A small unsprung trailer carries a water tank over one cross beam, which passes the weight to an axle bar under each end. Distances are from the beam's middle.

- The load comes down through two pads welded on top, centred 379 mm out on each side.
- The wheels push up with 6.7 kN each, bumps included, 596 mm out.
- Each axle bar is 38.1 mm square, is welded to the flat underside and starts 360 mm out. It needs at least 100 mm of weld length.
- A spine of 82.55 mm square tube with a 5.9 mm wall is welded to the middle of the front face, with its top and bottom flush with the beam's.
- The tyres' inner sides are 480 mm out. A 4.76 mm closing plate, with an 8 mm vent hole near its bottom, goes on each end.
- Outdoor use in mud; 1,000 a year.

The spine has to be flush at top and bottom, so I cut the beam from the same S355 stock: 82.55 mm square with a 5.9 mm wall. That saves buying a second section.

Between the pads the bending moment is 6.7 kN x (596 - 379) mm = 1,454 N·m. The section modulus is about 41,600 mm³, so the stress is 35 MPa. Bending would allow a thinner wall, but the thick one also helps the floor, where the axle bars pull on it.

I saw it to 940 mm. Each end then lies 470 mm out, which gives the axle bar 110 mm of overlap and stops the closing plate about 5 mm short of the line of the tyre's inner side. Everything joins by welding and the closing plates have the vents, so the tube needs no holes. It is powder coated after welding.

The model, in FreeCAD:

```python
"""Axle beam, drawn along Y from one end at the origin; its middle, the brief's datum, is at y = 470."""

import FreeCAD as App
import Part
from FreeCAD import Vector

beam = 82.55
tube_r = 7
beam_wall = 5.9
beam_l = 940
size = beam
wall = beam_wall
length = beam_l


def rounded_bar(side, radius):
    bar = Part.makeBox(side, length, side, Vector(-side / 2, 0, -side / 2))
    long_edges = [e for e in bar.Edges if abs(e.tangentAt(e.FirstParameter).y) > 0.99]
    return bar.makeFillet(radius, long_edges)


bore = rounded_bar(size - 2 * wall, tube_r - wall)

result = rounded_bar(size, tube_r).cut(bore)

Part.show(result)
```
